Eighty times a year we need a bracket that hangs under a gearbox on a lifting carriage and collects its cables. Measure from the gearbox's rear foot hole, backward and inward to the column: the other M8 foot hole is 80 mm ahead; a drag chain's end link takes two M5 screws at 187 ± 10 back and 23.4 in, and its cable clamp two more at 187 ± 33 back and 35.4 in; a junction box, 56 × 30 mm, sits centred at 51 back and 94.5 in, with M4 screws 20 mm to each side of that and 9 mm outward; beneath it, a clip for the pendant's lead takes an M4 screw from below at 59 back and 97.5 in; an M5 earth stud is welded on top at 221 back and 62.5 in; and a pendant's rest is welded to an edge 22.5 mm outward, beside the rear foot hole. The chain pulls down by up to 50 N, and a fixed hook, from 113 to 213 back, reaches out to 124.5 in and must be passed by 25 mm.

Everything attaches at one height, so a flat plate does it: 6 mm S235, laser-cut, with no bends. Its outline simply joins the places that are needed.

A broad nose lies under the gearbox's feet, and its outer edge takes the pendant's rest. From there an arm 55 mm wide runs back to the chain. A tab on the inner side carries the junction box, with 3 mm to spare at its ends and its inner edge. The arm's inner edge lies 69.5 mm in, so it passes the hook by 55 mm.

The arm is weakest just behind the tab, 105 mm from the chain's middle. There 50 N gives 5,250 N mm on 55 × 6² / 6 = 330 mm³, or 16 MPa. The plate as a whole is bent hardest at the rear foot hole, 187 mm from the chain's middle: 9,350 N mm on (92 − 9) × 6² / 6 = 498 mm³, or 19 MPa, which S235 bears easily. The thickness also lets the M4 screws of the junction box and the clip bite straight into the plate, while the chain's and gearbox's screws get clearance holes.

The model, in FreeCAD:

```python
"""Chain tray. Hangs under the gearbox, and carries the drag chain's moving end and the junction box; z = 0 is its top.

x runs backward and y inward, both from the column's lift screw; the gearbox's rear foot hole lies at (-163, -269.5).
"""

import math
import FreeCAD as App
import Part
from FreeCAD import Vector

FACE_X = -285  # faceplate's face, from the lift screw
WALL = 6
TURN_BOX = dict(wide=42.5)
WORM_DEPTH = 82
TUBE_END = 170
DRIVE_T = 12
TORQUE_T = 10
TURN_BOX_Z = TUBE_END + DRIVE_T + TORQUE_T + TURN_BOX["wide"]
CHAIN_X = 24
CHAIN_Y = -125
CHAIN_PITCH = 33
CHAIN_DOWN, CHAIN_UP = 19, 11  # straight links in each leg
CHAIN_LOOP, CHAIN_CORNER = 9, 3  # pins that share the half turn at the bottom, and the quarter turn onto the tray
END_L = 39
END_BOLT = 21
CHAIN_BOLT = 10
RELIEF_L = 12
RELIEF_BOLT = 33
RELIEF_X = END_L - RELIEF_L / 2
TRAY_X, TRAY_Y, TRAY_NOSE = (-255, 66), (-255, -200), (-122, -292)
JUNCTION_AT = (-112, -175)
JUNCTION_L = 56
JUNCTION_W = 30
JUNCTION_LAP = 3
JUNCTION_BOLTS = [(-20, -9), (20, -9)]
FOOT_BOLTS = (40, 35)
CLEAR = {3: 3.4, 4: 4.5, 5: 5.5, 6: 6.6, 8: 9, 10: 11, 12: 13.5}


def bends(points):
    """For each corner (point, radius): where its arc starts, passes and ends."""
    out = []
    for k, (p, r) in enumerate(points):
        a = (points[k - 1][0] - p).normalize()
        b = (points[(k + 1) % len(points)][0] - p).normalize()
        half = math.acos(max(-1, min(1, a.dot(b)))) / 2
        middle = (a + b).normalize()
        out.append((p + a * (r / math.tan(half)), p + middle * (r / math.sin(half) - r), p + b * (r / math.tan(half))))
    return out


def outline(points, z):
    """A face at height z inside corners (x, y, radius)."""
    corners, edges = bends([(Vector(x, y, z), r) for x, y, r in points]), []
    for (a, mid, b), (c, _, _) in zip(corners, corners[1:] + corners[:1]):
        edges.append(Part.Arc(a, mid, b).toShape())
        edges.append(Part.LineSegment(b, c).toShape())
    return Part.Face(Part.Wire(edges))


def both(v):
    return (-v, v)


def holes(points, d, depth):
    return [Part.makeCylinder(d / 2, depth, Vector(x, y, -depth)) for x, y in points]


def chain_bends():
    """The angle at each pin, from the anchor on."""
    return [0] * CHAIN_DOWN + [180 / CHAIN_LOOP] * CHAIN_LOOP + [0] * (CHAIN_UP - 1) + [90 / CHAIN_CORNER] * CHAIN_CORNER


def chain_end():
    """The y of the first pin of the tray's end link."""
    y, turn = CHAIN_Y, 0
    for angle in chain_bends()[:-1]:
        turn += angle
        y -= CHAIN_PITCH * math.sin(math.radians(turn))
    return y


END_Y = chain_end()
TRAY_HOLES = [(FACE_X + WORM_DEPTH + x, -TURN_BOX_Z - FOOT_BOLTS[1]) for x in both(FOOT_BOLTS[0])]
CHAIN_HOLES = [(CHAIN_X + x, END_Y + y) for y, span in ((END_BOLT, CHAIN_BOLT), (RELIEF_X, RELIEF_BOLT)) for x in both(span)]
JUNCTION_THREADS, TRAY_CLIP_AT = [(JUNCTION_AT[0] + x, JUNCTION_AT[1] + y) for x, y in JUNCTION_BOLTS], (JUNCTION_AT[0] + 8, JUNCTION_AT[1] + 3)

(left, right), (near, far), (nose, edge) = TRAY_X, TRAY_Y, TRAY_NOSE
(first, last), tab = (JUNCTION_AT[0] + s for s in both(JUNCTION_L / 2 + JUNCTION_LAP)), JUNCTION_AT[1] + JUNCTION_W / 2 + JUNCTION_LAP

profile = outline([(left, far, 5), (left, edge, 5), (nose, edge, 5), (nose, near, 12), (right, near, 5), (right, far, 5), (last, far, 5), (last, tab, 5), (first, tab, 5), (first, far, 5)], -WALL)
part = profile.extrude(Vector(0, 0, WALL))
part = part.cut(
    holes(TRAY_HOLES, CLEAR[8], WALL)
    + holes(CHAIN_HOLES, CLEAR[5], WALL)
    + holes([*JUNCTION_THREADS, TRAY_CLIP_AT], 4, WALL)
)

result = part
Part.show(result)
```
